Behind a seed drill's toothed disc, a blade must keep the cut slot open while seed drops in behind it, and scrape soil off the disc. Measure rearward and up from the disc's axis. The disc is 230 mm across, its rear teeth rise, and it cuts a slot 17 mm wide. The blade is welded under a flange whose underside is 40 mm up, between 119 and 158 mm back. Two 3 mm cheeks are welded to its sides and guide the seed between them. The seed tube's front wall slopes up from 143 mm back and 10 mm down to 160 mm back and 5 mm up. The toe should run within 5 mm of the slot's floor. Stones push it rearward with 250 N at the toe. The soil is abrasive; two are needed a year.

Abrasion decides the material: 450 HB wear plate, laser-cut. It is 8 mm thick, so the gap between the cheeks lets wheat fall freely, and the boot is 14 mm wide in a 17 mm slot.

The toe sits 112 mm below the disc's axis, 3 mm above the slot's floor. From there the front edge leans forward and up to a tip 3 mm off the teeth, which strips them. Above the tip the edge curves away, so the gap only opens and a clod can't wedge. Because the edge leans back towards the toe, it rides over stones. It is ground from both sides at 30 degrees to a 1 mm land.

The back is cut away below the seed tube, and that leaves the weakest section, about 19 mm wide and 101 mm above the toe. There 250 × 101 / 476 = 53 MPa, far below the plate's yield. The shank widens again to 33 mm at the weld.

The part in build123d (millimetres):

```python
"""Boot shank."""

import math
from functools import cache
from build123d import *

LEFT, RIGHT = SIDES = (-1, 1)  # the right side mirrors the left


def polar(centre, radius, angle):
    return centre[0] + radius * math.cos(math.radians(angle)), centre[1] + radius * math.sin(math.radians(angle))


SHELF_Z = (120, 140)
OPENER = (1163, 72)
DISC_DIA = 230
BOOT_T = 8
STRIPPER_GAP, STRIPPER_ANGLE, STRIPPER_BACK = 3, -35, (40, 48, 90)  # the knife's tip stands close to the rising teeth; length, heading and radius of the edge above it
BOOT_EDGE, BOOT_BEVEL, BOOT_LAND = [polar(OPENER, DISC_DIA / 2 + STRIPPER_GAP, STRIPPER_ANGLE), (1295, -40)], 30, 1  # its knife leans back, so that it rides over stones
BOOT_THROAT = polar(BOOT_EDGE[0], *STRIPPER_BACK[:2])
BOOT_SHANK = [(BOOT_THROAT[0], SHELF_Z[0] - BOOT_T), (*BOOT_THROAT, STRIPPER_BACK[2]), *BOOT_EDGE, (1305, -40), (1305, 64, 6), (1319, 77, 6), (1319, SHELF_Z[0] - BOOT_T)]


def both(half):
    return -half, half


def prism(face, z0, z1, mode=Mode.ADD, on=Plane.XY):
    extrude(on.offset(z0) * face, z1 - z0, dir=on.z_dir, mode=mode)


def outline(corners):
    """A face through corners (x, y) or (x, y, radius)."""
    ends = []
    for before, corner, after in zip([corners[-1], *corners], corners, [*corners[1:], corners[0]]):
        at = Vector(*corner[:2])
        u, v = (Vector(*before[:2]) - at).normalized(), (Vector(*after[:2]) - at).normalized()
        radius, half = corner[2] if len(corner) > 2 else 0, math.radians(u.get_angle(v)) / 2
        ends.append((at + u * (radius / math.tan(half)), at + (u + v).normalized() * (radius / math.sin(half) - radius), at + v * (radius / math.tan(half))) if radius else (at,))
    edges = []
    for here, there in zip(ends, [*ends[1:], ends[0]]):
        if len(here) == 3:
            edges.append(Edge.make_three_point_arc(*here))
        if (here[-1] - there[0]).length > 1e-6:
            edges.append(Edge.make_line(here[-1], there[0]))
    return Face(Wire(edges))


def from_origin(points, origin):
    return [(p[0] - origin[0], p[1] - origin[1], *p[2:]) for p in points]


@cache
def make_boot_shank():
    """Holds the disc's slot open; its origin is the knife's toe, x runs rearward and y up. In the sizes above, OPENER is the disc's axis.
    The seed falls behind it, between the cheeks.
    The knife meets the rising teeth almost square, and sheds clods and stones to both sides; above its tip the gap only opens."""
    rise, way = (BOOT_T - BOOT_LAND) / 2, Vector(*BOOT_EDGE[0]) - Vector(*BOOT_EDGE[1])
    run, edge = rise / math.tan(math.radians(BOOT_BEVEL)), Plane((0, 0, 0), x_dir=(way.Y, -way.X, 0), z_dir=-way)
    with BuildPart() as shank:
        prism(outline(from_origin(BOOT_SHANK, BOOT_EDGE[1])), *both(BOOT_T / 2))
        for side in SIDES:
            bevel = outline([(0, side * BOOT_LAND / 2), (run, side * BOOT_T / 2), (0, side * BOOT_T / 2)])
            prism(bevel, -2 * way.length, way.length / 2, Mode.SUBTRACT, edge)
    return shank.part


result = make_boot_shank()
```
